Please close the service opening near the lower joint of a robot's upper arm. The arm is a painted casting with a flat machined on its rounded end. In the flat is a 42 mm opening, through which we reach the joint's cables.

With the opening's centre as datum, two M3 threads lie 25.5 mm to either side, across the arm, and run right through the casting, which is 5 mm thick there. The flat is an oval, about 80 mm across the arm and 74 mm along it.

The cover should continue the casting's rounded skin, whose outline along the arm passes through these points (distance along the flat, positive towards the arm's upper end, and height over it): −37, 0; −34, 6; −7, 19; 29, 5; 37, 0 mm. The cables stay below the flat.

It carries no load but knocks, and comes off for service with a hex key. It sees lamp light, clay dust and a wet cloth. We need one.

One domed cover that must follow a free curve calls for printing. I use ASA, which keeps its colour in light better than most printed plastics, in 0.1 mm layers so that the shallow dome shows small steps.

The outside is the arm's own skin, cut off at the flat. Left like that, the rim would run out to a feather edge and chip, so the lowest 0.6 mm stands upright.

Inside, a hollow 41 mm across lies over the opening and leaves a 4 mm wall. The rest stays solid, so the cover rests on a broad ring and the screws have material round them.

The dome is about 12 mm high over the screws. Each therefore sits in a 6.4 mm pocket that goes down to 2 mm above the flat, with a 3.4 mm hole below. A short M3 × 6 screw then reaches 4 mm into the casting, and its head is out of the way of hands and hoses.

The model, in build123d:

```python
"""Upper arm lower cover. It stands on the casting's flat, with the opening's centre as origin.

x runs across the arm and y down it, so y has the opposite sign to the brief's distances along the flat.
"""

import math
from functools import cache
from typing import NamedTuple
from build123d import *

UP = (Align.CENTER, Align.CENTER, Align.MIN)
X, Y, Z = Vector(1, 0, 0), Vector(0, 1, 0), Vector(0, 0, 1)
FLIP = Rot(180, 0, 0)
CLEAR = {2.5: 2.9, 3: 3.4, 4: 4.5, 5: 5.5, 6: 6.6}  # ISO 273 medium


def facing(point, way, x=None):
    """The place at a point, with its z along a way."""
    return Plane(point, x_dir=x, z_dir=way).location


def polar(d, angle):
    return d / 2 * math.cos(math.radians(angle)), d / 2 * math.sin(math.radians(angle))


def spaced(count, start=0):
    return [start + 360 * k / count for k in range(count)]


def circle_of(d, angles, z=0, way=Z):
    """Places on a bolt circle."""
    return [facing((*polar(d, a), z), way, X) for a in angles]


def post(places, d, z0, z1, mode=Mode.ADD):
    """A cylinder from z0 to z1 at each place, in the part that is being built."""
    with Locations(*(at * Pos(0, 0, z0) for at in places)):
        Cylinder(d / 2, z1 - z0, align=UP, mode=mode)


FOREARM = (77.5, 0, -342.5)
HAND = (76, 0, -97)
CAST_WALL = 3.5
LONG_WALL = 4


class Size(NamedTuple):
    """One of the three joint sizes. z = 0 is the face of the link that holds the motor; +z is the output."""
    name: str
    gear: int  # frame size of the strain wave gear
    d: int  # its flange
    length: float
    spline_t: float
    flange_screws: int
    flange_screw: int
    output_screws: int
    stack: int  # of the motor
    rotor_bore: int
    rotor_d: float
    brake_d: int
    fuse: int  # A, on its board
    link_screws: tuple

    barrel = property(lambda s: s.d + 5)
    pcd = property(lambda s: s.d - 6)
    stator_d = property(lambda s: s.d - 20)
    carrier_d = property(lambda s: s.d - 16)
    spline_d = property(lambda s: s.d - 20)
    output_pcd = property(lambda s: s.d - 27)
    spigot_d = property(lambda s: s.d - 1)
    teeth_d = property(lambda s: round(s.gear * 2.54))
    output_z = property(lambda s: GEAR_Z + s.length)
    top = property(lambda s: s.output_z + HUB_WEB)
    hub_end = property(lambda s: s.top + SPIGOT_H)
    pocket_d = property(lambda s: s.d - 12)
    floor = property(lambda s: STATOR_Z - s.stack - END_WINDING - WINDING_GAP)
    rear_bearing_z = property(lambda s: s.floor - REAR_BEARING[2])
    carrier_end = property(lambda s: s.floor - CARRIER_T)
    brake_seat = property(lambda s: (s.carrier_end - 1 - BRAKE_H, s.carrier_end - 1))
    shaft_end = property(lambda s: s.brake_seat[0] - ENCODER_W)
    board_z = property(lambda s: s.carrier_end - PILLAR_H)
    tube_end = property(lambda s: s.board_z - BOARD_T - BRIDGE_H)
    brake_pcd = property(lambda s: s.brake_d - 6)
    pillar_pcd = property(lambda s: s.brake_d + 7)
    board_d = property(lambda s: s.brake_d + 15)
    lead_pcd = property(lambda s: s.brake_d + 5.6)
    bus_pcd = property(lambda s: s.board_d - 15)
    recess_d = property(lambda s: s.board_d - 22)
    tie_post_d = property(lambda s: s.board_d - 14)


LARGE = Size("large", 20, 90, 29, 7.5, 12, 30, 16, 18, 40, 49.8, 56, 10, (60, 100, 140, 180, 220, 260, 300))
MEDIUM = Size("medium", 17, 80, 26.5, 6.5, 12, 30, 16, 10, 33, 41.8, 48, 8, (60, 100, 140, 180, 220, 260, 300))
SMALL = Size("small", 14, 70, 23.5, 6, 8, 25, 8, 8, 26, 33.8, 38, 8, (70, 125, 180, 235, 290))
GEAR_Z = 5
HUB_WEB = 4
SPIGOT_H = 10
STATOR_Z = -5
END_WINDING = 4
WINDING_GAP = 2
CARRIER_T = 6
REAR_BEARING = (15, 24, 5)
ENCODER_W = 3
BRAKE_H = 13
PILLAR_H = 20
BOARD_T = 1.6
BRIDGE_H = 12
CAP_FLOOR = 2
TOOL_FLANGE_H = 28
J2_SOCKET, J3_SOCKET, J5_SOCKET = 82.5, 65, 7  # the faces of the links that these joints turn, from the arm's middle plane
J2_SEAT, J3_SEAT, J5_SEAT = J2_SOCKET - LARGE.top, J3_SOCKET - MEDIUM.top, J5_SOCKET - SMALL.top
SHOULDER_ROWS = (
    ((0, 47.5, -112), (0, -47.5, -112), 95), ((0, 47.5, -97), (0, -48, -97), 95), ((0, 40, -70), (0, -53, -66), 94),
    ((0, 36, -58), (0, -58, -24), 94), ((0, 36, -53), (0, -58, 20), 95), ((0, 37, -49), (0, -45, 43), 95),
    ((0, 40, -47.5), (0, -8, 47.5), 95), ((0, J2_SEAT, -47.5), (0, J2_SEAT, 47.5), 95))
UPPER_ARM_ROWS = (
    ((0, J2_SOCKET, 47.5), (0, J2_SOCKET, -47.5), 95), ((0, 87, 47.5), (0, 110, -47.5), 95), ((0, 90, 49), (0, 135, -32), 95),
    ((0, 92, 52), (0, 143, 6), 94), ((0, 92, 56), (0, 141, 56), 91), ((0, 90, 59), (0, 136, 112), 88),
    ((0, 85, 62), (0, 119, 152), 88), ((0, 74, 63), (0, 84, 163), 87), ((0, 46, 64), (0, 58, 164), 86),
    ((0, 8, 68), (0, 45, 167), 86), ((0, -29, 80), (0, 38, 172), 86), ((0, -46, 116), (0, 36, 179), 85),
    ((0, -49, 180), (0, 34, 195), 84), ((13, -52, 234), (6, 27, 224), 86), ((42, -59, 273), (15, 22, 243), 88),
    ((70, -58, 301), (19, 21, 250), 85), ((82, -41, 313), (22, 22, 253), 85), ((83.5, -10, 314.5), (23.5, 25.5, 254.5), 85),
    ((83.5, J3_SEAT, 314.5), (23.5, J3_SEAT, 254.5), 85))
ELBOW_ROWS = (  # in a frame that is turned by KNEE_ANGLE
    ((0, J3_SOCKET, -42.5), (0, J3_SOCKET, 42.5), 85), ((0, 69, -42.5), (0, 85, 42.5), 85), ((0, 72, -44), (0, 107, 27), 85),
    ((0, 73, -47), (0, 113, -8), 84), ((0, 73, -51), (0, 112, -52), 80), ((0, 71, -56), (0, 109, -100), 78),
    ((0, 66, -62), (0, 98, -137), 78), ((0, 58, -70), (0, 66, -151), 76), ((0, 36, -83), (0, 36, -148), 68),
    ((0, 6, -93), (0, 6, -137), 46))
FOREARM_ROWS = (
    ((0, 37.5, 155.5), (0, -37.5, 155.5), 75), ((0, 37.5, 138), (0, -37.5, 146), 75), ((0, 22, 123), (0, -42, 141), 74),
    ((0, -12, 117), (0, -55, 135), 68), ((0, -34, 100), (0, -76, 114), 61), ((0, -40, 76), (0, -87, 78), 60), ((0, -36, 54), (0, -95, 38), 68),
    ((0, -34, 43), (0, -101, -6), 75), ((0, -33, 39), (0, -90, -33), 75), ((0, -30, 37.5), (0, -62, -37.5), 75), ((0, J5_SEAT, 37.5), (0, J5_SEAT, -37.5), 75))
WRIST_ROWS = (
    ((37.5, J5_SOCKET, 0), (-37.5, J5_SOCKET, 0), 75), ((37.5, 11, 0), (-37.5, 42, 0), 75), ((39, 14, 0), (-27, 70, 0), 75),
    ((43, 15, 0), (8, 78, 0), 74), ((48, 13, 0), (46, 62, 0), 66), ((54, 6, 0), (72, 39, 0), 54), ((62, -6, 0), (90, 16, 0), 40))
KNEE_ANGLE = 42.5
KNEE = Rot(0, -KNEE_ANGLE, 0)
ELBOW_BARREL, WRIST_BARREL = (104, 26), (79, 13)  # height above the seat, radius of the crown
CAP_RIM = 0.6  # a cover's edge is upright this far, so that it does not run out to nothing


class Cap(NamedTuple):
    """Where a cover is cut from a link, the opening under it, and its screws."""
    at: Location
    opening: float
    angles: tuple = (0, 180)

    @property
    def screws(self):
        return circle_of(self.opening + 9, self.angles)


class Link(NamedTuple):
    """A casting: the socket that takes the hub before it, and the seat of the next joint's drive. Both face outward."""
    rows: tuple
    socket: Location
    socket_size: Size
    seat: Location
    seat_size: Size
    caps: tuple
    barrel: tuple = ()
    wall: float = CAST_WALL


def slant(angle, side):
    return Vector(0, side * math.cos(math.radians(angle)), math.sin(math.radians(angle)))


def middle(row):
    return (Vector(row[0]) + Vector(row[1])) / 2


ELBOW_SEAT = KNEE.inverse() * facing(Vector(FOREARM) + middle(FOREARM_ROWS[0]) + Z * SMALL.top, -Z, X)
WRIST_SEAT = facing(Vector(HAND) + Z * (TOOL_FLANGE_H + SMALL.top), -Z, X)
LINKS = {
    "shoulder": Link(SHOULDER_ROWS, facing(middle(SHOULDER_ROWS[0]), -Z, Y), LARGE, facing(middle(SHOULDER_ROWS[-1]), Y, Z), LARGE,
                     (Cap(facing((0, -39, 20), slant(35, -1), X), 44),)),
    "upper arm": Link(UPPER_ARM_ROWS, facing(middle(UPPER_ARM_ROWS[0]), -Y, Z), LARGE, facing(middle(UPPER_ARM_ROWS[-1]), Y, X + Z), MEDIUM,
                      (Cap(facing((0, 123, -16), slant(-32, 1), X), 42), Cap(facing((64, -42, 295), (1, -2.2, 1), X - Z), 38)), wall=LONG_WALL),
    "elbow": Link(ELBOW_ROWS, facing(middle(ELBOW_ROWS[0]), -Y, -Z), MEDIUM, ELBOW_SEAT, SMALL,
                  (Cap(facing((0, 88, -120), slant(-35, 1), X), 36),), ELBOW_BARREL),
    "forearm": Link(FOREARM_ROWS, facing(middle(FOREARM_ROWS[0]), Z, -Y), SMALL, facing(middle(FOREARM_ROWS[-1]), Y, -Z), SMALL,
                    (Cap(facing((0, -89, 4), slant(-10, -1), X), 42, (90, 270)),)),
    "wrist": Link(WRIST_ROWS, facing(middle(WRIST_ROWS[0]), -Y, X), SMALL, WRIST_SEAT, SMALL,
                  (Cap(facing((-2, 64, 0), (-1, 4, 0), Z), 32, (90, 270)), Cap(WRIST_SEAT * FLIP * Pos(0, 0, WRIST_BARREL[0]), 24)), WRIST_BARREL),
}


def even(rows, step=8):
    """Rows at even steps, on curves that pass through the given ones and never overshoot them."""
    flat = [(*a, *b, thick) for a, b, thick in rows]
    steps = [max(math.dist(p[:3], q[:3]), math.dist(p[3:6], q[3:6])) for p, q in zip(flat, flat[1:])]
    rates = [[(v - u) / h for u, v in zip(p, q)] for p, q, h in zip(flat, flat[1:], steps)]
    slopes = [rates[0], *([2 * p * q / (p + q) if p * q > 0 else 0 for p, q in zip(a, b)] for a, b in zip(rates, rates[1:])), rates[-1]]
    out, count = [], round(sum(steps) / step)
    for i in range(count + 1):
        s, k = i * sum(steps) / count, 0
        while k < len(steps) - 1 and s > steps[k]:
            s, k = s - steps[k], k + 1
        t, h = s / steps[k], steps[k]
        r = [(1 + 2 * t) * (1 - t) ** 2 * a + t * (1 - t) ** 2 * h * p + t * t * (3 - 2 * t) * b + t * t * (t - 1) * h * q
             for a, b, p, q in zip(flat[k], flat[k + 1], slopes[k], slopes[k + 1])]
        out.append((Vector(r[:3]), Vector(r[3:6]), r[6]))
    return out


@cache
def limb(rows, wall=0):
    """A smooth solid lofted through oval sections; with a wall, the room inside it."""
    flat = Z if all(a[2] == b[2] == 0 for a, b, _ in rows) else X
    sections, ovals, normals = even(rows), [], []
    for (a, b, thick), before, after in zip(sections, sections[:1] + sections, sections[1:] + sections[-1:]):
        across = (b - a).cross(middle(after) - middle(before)).normalized()
        if abs(a.Y - b.Y) < 0.01:  # a joint's face stands square to y
            across = Vector(across.X, 0, across.Z).normalized()
        across *= math.copysign(1, across.dot(flat))
        normals.append(across.cross(b - a))
        ovals.append([(a + b) / 2 + across * (thick * u) + (b - a) * v for u, v in (polar(1, turn) for turn in spaced(24))])
    hand = math.copysign(1, normals[0].dot(ovals[1][0] - ovals[0][0]))
    runs = [[normals[0]] * 24, *([(q - p) * hand for p, q in zip(before, after)] for before, after in zip(ovals, ovals[2:])), [normals[-1]] * 24]
    ovals = [[oval[n] + run[n].cross(oval[(n + 1) % 24] - oval[n - 1]).normalized() * wall for n in (*range(24), 0)] for oval, run in zip(ovals, runs)]
    skin = Face.make_surface_from_array_of_points(ovals, tol=0.08, min_deg=3)
    return Solid(Shell([skin, *(Face(Wire([rim])) for rim in skin.edges() if (rim @ 0 - rim @ 1).length < 0.01)]))


def cap_reach(cap):
    return 2 * cap.opening + 16


name = "upper arm"
index = 0

cap = LINKS[name].caps[index]
with BuildPart() as hollow:
    add(cap.at.inverse() * limb(LINKS[name].rows, LINKS[name].wall))
    post([Pos()], cap.opening - 1, -1, 30, Mode.INTERSECT)
with BuildPart() as cover:
    add(cap.at.inverse() * limb(LINKS[name].rows))
    post([Pos()], cap_reach(cap), CAP_RIM, 30, Mode.INTERSECT)
    extrude(cover.faces().filter_by(Plane.XY).sort_by(Axis.Z)[0], CAP_RIM)
    add(hollow.part, mode=Mode.SUBTRACT)
    post(cap.screws, CLEAR[3], -1, 30, Mode.SUBTRACT)
    post(cap.screws, 6.4, CAP_FLOOR, 30, Mode.SUBTRACT)

result = cover.part
```
